- Presses on a filled bag from above while a robot carries it.
- Hangs under a guided air cylinder with a face 44 long and 120 wide, and M6 threads at ±14 lengthwise and ±22 across, from its centre.
- Force 480 N downward, spread over the bag; stroke 150 mm at 400 mm/s, several hundred times an hour.
- Room: 380 mm lengthwise between two end plates, and 388 across between side pads. At the top of the stroke it is only 220 across: there the side pads' flanges reach inward, their undersides 17 mm above the cylinder's face.
- The bag's film must not be cut or snagged.
- It rides at the end of the arm, so every gram counts.
- Damp, gritty hall. One per robot, 400 robots a year.

The pad should spread 480 N over much of the bag and weigh little. I make it 370 long, which leaves 5 mm at each end plate, and 204 wide, which leaves 8 mm at each side pad's flange, from 2 mm aluminium sheet.

The cylinder holds only the middle 44 mm, so 163 mm hangs free at each end. A flat 2 mm sheet would bend about 12 mm at its tips under the full force. With both long edges turned up 20 mm, the section is some eighty times stiffer and, as a beam that keeps its shape, moves about 0.15 mm at the tips. The flat sheet between the turned-up edges still bows: 480 N over 370 x 204 is 0.0064 N/mm2, which lifts the middle of each short end some 2 to 3 mm across the span of 200. A filled bag follows that. The same two bends show the bag a rounded edge along both long sides; the short ends stay cut edges and rely on deburring.

5052-H32 takes the 3 mm inside radius without cracking. Four 6.6 holes hold the pad to the cylinder. Laser and press brake are all it needs; the edges are deburred by hand before powder coating.

CAD program (FreeCAD, mm):

```python
"""Top pad."""

import math
import FreeCAD as App
import Part
from FreeCAD import Vector


def grid(xs, ys):
    return [(x, y) for x in xs for y in ys]


def both(size):
    return -size, size


CLEARANCE = {3: 3.4, 4: 4.5, 5: 5.5, 6: 6.6, 8: 9, 10: 11, 12: 13.5, 14: 15.5, 16: 17.5, 20: 22, 24: 26}
DEBURR = 0.3  # chamfer on the cut edges, which are filed and brushed by hand before the coat
SHEET = 2
BEND = 3
PAD_SCREWS = grid(both(14), both(22))
TOP_PAD = (370, 200, 20)

length, width, height = TOP_PAD


def fold_line(x, z, radius):
    """One side of the bent sheet's section: down at -x, along z and up at x."""
    y = -length / 2
    k = radius * (1 - math.sqrt(0.5))
    left_top, right_top = Vector(-x, y, height), Vector(x, y, height)
    left_wall, right_wall = Vector(-x, y, z + radius), Vector(x, y, z + radius)
    left_floor, right_floor = Vector(-x + radius, y, z), Vector(x - radius, y, z)
    return [
        Part.LineSegment(left_top, left_wall).toShape(),
        Part.Arc(left_wall, Vector(-x + k, y, z + k), left_floor).toShape(),
        Part.LineSegment(left_floor, right_floor).toShape(),
        Part.Arc(right_floor, Vector(x - k, y, z + k), right_wall).toShape(),
        Part.LineSegment(right_wall, right_top).toShape(),
    ]


inside = fold_line(width / 2, 0, BEND)
outside = fold_line(width / 2 + SHEET, -SHEET, BEND + SHEET)
left_rim, right_rim = [
    Part.LineSegment(Vector(x, -length / 2, height), Vector(x + t, -length / 2, height)).toShape()
    for x, t in ((-width / 2, -SHEET), (width / 2, SHEET))
]
section = Part.Face(Part.Wire([*inside, right_rim, *reversed(outside), left_rim]))
part = section.extrude(Vector(0, length, 0))

# The long edges of the cut faces: both ends and the two rims
cut_edges = [
    e for e in part.Edges
    if e.Length > 1.1 * SHEET
    and (abs(abs(e.CenterOfMass.y) - length / 2) < 1e-3 or abs(e.CenterOfMass.z - height) < 1e-3)
]
part = part.makeChamfer(DEBURR, cut_edges)

holes = [
    Part.makeCylinder(CLEARANCE[6] / 2, SHEET + 2, Vector(x, y, -SHEET - 1))
    for y, x in PAD_SCREWS
]
result = part.cut(holes)
Part.show(result)
```
